- Carries torque from a gear, through a plain bush, to a pinion that drives a pool robot's wheel.
- Positions along the axis, from where the shaft may begin inside the gear:
  - The gear's hub ends at 16.2 mm. It grips from 0 to 7.5 mm in the rear drive and from 5 to 12.5 mm in the front drive; one shaft must suit both.
  - Bush, 8.06 mm bore: 17.2 to 24.7 mm.
  - Pinion: 29 to 41 mm.
  - The wheel's web: 58 mm.
- Both plastic hubs have 7.85 mm bores with two flats 4.92 mm apart. From 14.8 mm to its end, the gear's bore is opened to a plain round of 8.4 mm, which clears a full round bar.
- The pinion must not creep off, nor the shaft slide out through the bush.
- Peak torque 1.37 N m, about 165 rpm, in chlorinated water with sand.
- 80,000 a year.

Bright bar of 5/16 inch, 7.94 mm, runs in the bush and presses into the hubs as it comes, so the outside needs no turning. Chlorine calls for stainless 316. The bar is sawn to 44 mm, its ends and grooves are turned, and the flats are milled.

Two flats 5 mm apart at each end, 15 mm long, suit the gear in either drive. Even if only the 5 mm circle inside the flats carried the peak torque, the shear would be 16 x 1370 / (π x 5³) = 56 MPa, which 316 bears.

Two retaining clips hold everything. The one outside the pinion sits in a groove 4.96 mm across, just below the flats, so it grips a full round. The other fits the 1 mm between gear and bush. Its 6 mm groove starts 1.2 mm beyond the inner flats, and is fully round too. Chamfers of 0.5 mm lead the ends into the hubs.

The part in CadQuery (millimetres):

```python
"""Pinion shaft."""

import cadquery as cq

FACE = 12
SHAFT_D = 8
BAR_D = 7.938
SHAFT_FLAT = 2.5
SHAFT_LENGTH, SHAFT_IN_GEAR, SHAFT_OUTER_FLAT = 44, 17, 15
SHAFT_CHAMFER = 0.5
CLIP_WIDTH = 0.8
CLIP_LAND = 1.2
PINION_GROOVE, SHAFT_GROOVE = 4.96, 6  # DIN 6799 sizes 5 and 6; one lies within the flats and one beyond them, so each clip grips a full round
SHAFT_INNER_FLAT = SHAFT_IN_GEAR - CLIP_WIDTH - CLIP_LAND
GROOVES = {PINION_GROOVE: SHAFT_OUTER_FLAT - FACE, SHAFT_GROOVE: SHAFT_LENGTH - SHAFT_IN_GEAR + CLIP_WIDTH}  # their far flanks from the outer end: beyond the pinion, behind the bush


def two_flats(flat, z0, z1):
    """What is milled from a shaft."""
    return (
        cq.Workplane("XY", origin=(0, 0, z0))
        .pushPoints([(-(flat + SHAFT_D) / 2, 0), ((flat + SHAFT_D) / 2, 0)])
        .rect(SHAFT_D - flat, 2 * SHAFT_D)
        .extrude(z1 - z0)
    )


shaft = cq.Workplane("XY").circle(BAR_D / 2).extrude(SHAFT_LENGTH).faces("<Z or >Z").edges().chamfer(SHAFT_CHAMFER)

for d, g in GROOVES.items():
    ring = cq.Workplane("XY", origin=(0, 0, SHAFT_LENGTH - g)).circle(SHAFT_D).circle(d / 2).extrude(CLIP_WIDTH)
    shaft = shaft.cut(ring)

shaft = shaft.cut(two_flats(SHAFT_FLAT, -1, SHAFT_INNER_FLAT))
shaft = shaft.cut(two_flats(SHAFT_FLAT, SHAFT_LENGTH - SHAFT_OUTER_FLAT, SHAFT_LENGTH + 1))

result = shaft
```
